This is the wall-mounted body of a machine's operator panel. It meets a lid 310 mm wide, 311 mm high and 25 mm deep, hinged on the right; nineteen devices reach 52 mm back from the lid's face. Positions are from the centre of the back. The machine offers M6 threads at 90 mm either side, 125 mm up and down. A 270 mm terminal rail stands upright inside, on M5 screws 125 mm up and down, which go through the back into threads in the machine's frame; its terminals stand 52 mm high. Three cable bundles leave downward, a signal light on an M16 stem stands on top, 84 mm to the right and 60 mm out from the back, and an M25 gland sits in the left side, 60 mm up and 90 mm out, in line with a hole in the guard pane beside it. Two steel strips welded inside the top and bottom walls take the lid's screws, and an M5 earth stud is welded inside the back. Indoors; five a year.

A panel box for five machines a year is best folded from one blank: 1.5 mm DC01, laser-cut with all its holes, bent up on four sides, welded at the corners, given its strips and earth stud, and powder coated with the stud masked.

The face is 310 x 310 mm to suit the lid. The depth is set by what meets inside. The body is 161 mm deep, and with a 1 mm seam and the lid there are 187 mm in all. Take off 52 mm for the devices and about 53 mm for back and terminals, and some 82 mm remain for the leads that fold as the lid swings.

The four mounting holes are 7.5 mm for M6, since the machine's frame is welded. The two holes for the rail's M5 screws meet the same frame, so they are 6.5 mm and give 0.75 mm each way, as the mounting holes do. The usual 5.5 mm would give only 0.25 mm, and the screws might miss their threads. Three 14 mm holes in the underside take grommets. The holes for light and gland fit their threads closely. Two small holes in the right wall hold the hinge.

CAD program (build123d, mm):

```python
"""Button box, lying on its back: x is to the right, y is up on the machine, and z runs from the back's outer face toward the lid."""

import math
from collections import namedtuple
from build123d import *

RIGHT = (1, 0, 0)
LEFT = (-1, 0, 0)
BACK = (0, 1, 0)
FRONT = (0, -1, 0)
UP = (0, 0, 1)
SHEET, BEND_R = 1.5, 1.5
DOWEL_FLOAT = 1
BOX_W = 310
BOX_H = 310
BODY_D = 162
BOX_SCREWS = [(x, y) for x in (-90, 90) for y in (-125, 125)]
STRIP_SCREW_Y = 75
STRIP_SCREW_Z = 8
LID_GAP = 1
LIGHT_X = 84
LIGHT_Z = 60
POLE_D = 16
BOX_OUTLETS, BOX_OUTLET_D = [(10, 55), (-25, 55), (-60, 55)], 14
LINE_GLAND = (60, 90)
DIN_SCREW = 125
CLEARANCE = {3: 3.4, 4: 4.5, 5: 5.5, 6: 6.6, 8: 9}
COUNTERBORE = {4: 8, 5: 10, 6: 11, 8: 15}
Bore = namedtuple("Bore", "kind at way d depth through pitch head sunk along", defaults=(True, 0, 0, 0, None))


def plain(at, way, d, depth, head=0, sunk=0):
    return Bore("plain", at, way, d, depth, True, 0, head, sunk)


def clear(at, way, m, depth, sunk=0):
    return plain(at, way, CLEARANCE[m], depth, COUNTERBORE[m] if sunk else 0, sunk)


def pilot(hole):
    """Diameter and full depth of the drilled hole under a thread, a reamed seat or a slot."""
    if hole.kind == "tapped":
        return round(hole.d - hole.pitch + 0.001, 1), hole.depth + 3 * hole.pitch
    if hole.kind in ("reamed", "slot"):
        return round(hole.d) - 0.2, hole.depth + 1.5
    return hole.d, hole.depth


def facing(at, way=UP, across=None):
    return Location(Plane(origin=at, z_dir=way, x_dir=across))


def boss(at, way, d, length, mode=Mode.ADD):
    with Locations(facing(at, way)):
        Cylinder(d / 2, length, align=(Align.CENTER, Align.CENTER, Align.MIN), mode=mode)


def bore(at, way, d, length):
    boss(at, way, d, length, Mode.SUBTRACT)


def drill(holes):
    for hole in holes:
        if hole.kind == "slot":
            with BuildSketch(Plane(origin=hole.at, x_dir=hole.along, z_dir=hole.way)) as slot:
                SlotCenterToCenter(2 * DOWEL_FLOAT, hole.d)
            extrude(slot.sketch, hole.depth, mode=Mode.SUBTRACT)
        else:
            bore(hole.at, hole.way, hole.d, hole.depth)
        if hole.sunk:
            bore(hole.at, hole.way, hole.head, hole.sunk)
        elif hole.head:
            with Locations(facing(hole.at, hole.way)):
                Cone(hole.head / 2, hole.d / 2, (hole.head - hole.d) / 2, align=(Align.CENTER, Align.CENTER, Align.MIN), mode=Mode.SUBTRACT)
        if not hole.through:
            d, depth = pilot(hole)
            bore(hole.at, hole.way, d, depth)
            with Locations(facing(Vector(hole.at) + Vector(hole.way) * depth, hole.way)):
                Cone(d / 2, 0, d / 2 / math.tan(math.radians(59)), align=(Align.CENTER, Align.CENTER, Align.MIN), mode=Mode.SUBTRACT)


Tray = namedtuple("Tray", "width height depth holes flanges", defaults=((RIGHT, BACK, LEFT, FRONT),))
CORNER_GAP = 0.2  # the corners are TIG welded shut and dressed before coating; the beads aren't drawn


def in_floor(d, points):
    return [plain((x, y, 0), UP, d, SHEET) for x, y in points]


HINGE_HOLES = [clear((BOX_W / 2, end * STRIP_SCREW_Y, BODY_D - LID_GAP / 2 - STRIP_SCREW_Z), LEFT, 5, SHEET) for end in (-1, 1)]
BUTTON_BOX = Tray(BOX_W, BOX_H, BODY_D - LID_GAP, [
    *in_floor(7.5, BOX_SCREWS), *in_floor(6.5, [(0, -DIN_SCREW), (0, DIN_SCREW)]), *HINGE_HOLES,  # M6 and M5, with room for the welded frame's scatter
    *[plain((x, -BOX_H / 2, z), BACK, BOX_OUTLET_D, SHEET) for x, z in BOX_OUTLETS],
    plain((LIGHT_X, BOX_H / 2, LIGHT_Z), FRONT, POLE_D + 0.3, SHEET), plain((-BOX_W / 2, *LINE_GLAND), RIGHT, 25.3, SHEET)])
sizes = BUTTON_BOX

bend = BEND_R + SHEET
with BuildPart() as body:
    Box(sizes.width - 2 * bend, sizes.height - 2 * bend, SHEET, align=(Align.CENTER, Align.CENTER, Align.MIN))
    for out in sizes.flanges:
        across, along = (sizes.width, sizes.height) if out[0] else (sizes.height, sizes.width)
        section = Plane(origin=Vector(out) * (across / 2 - bend) + Vector(0, 0, bend), x_dir=out, z_dir=Vector(out).cross(Vector(UP)))
        with BuildSketch(section):
            Circle(bend)
            Circle(BEND_R, mode=Mode.SUBTRACT)
            Rectangle(bend, bend, align=(Align.MIN, Align.MAX), mode=Mode.INTERSECT)
        extrude(amount=along / 2 - bend, both=True)
        with BuildSketch(section):
            with Locations((BEND_R, 0)):
                Rectangle(SHEET, sizes.depth - bend, align=Align.MIN)
        extrude(amount=along / 2 - SHEET - CORNER_GAP, both=True)
    drill(sizes.holes)

result = body.part
```
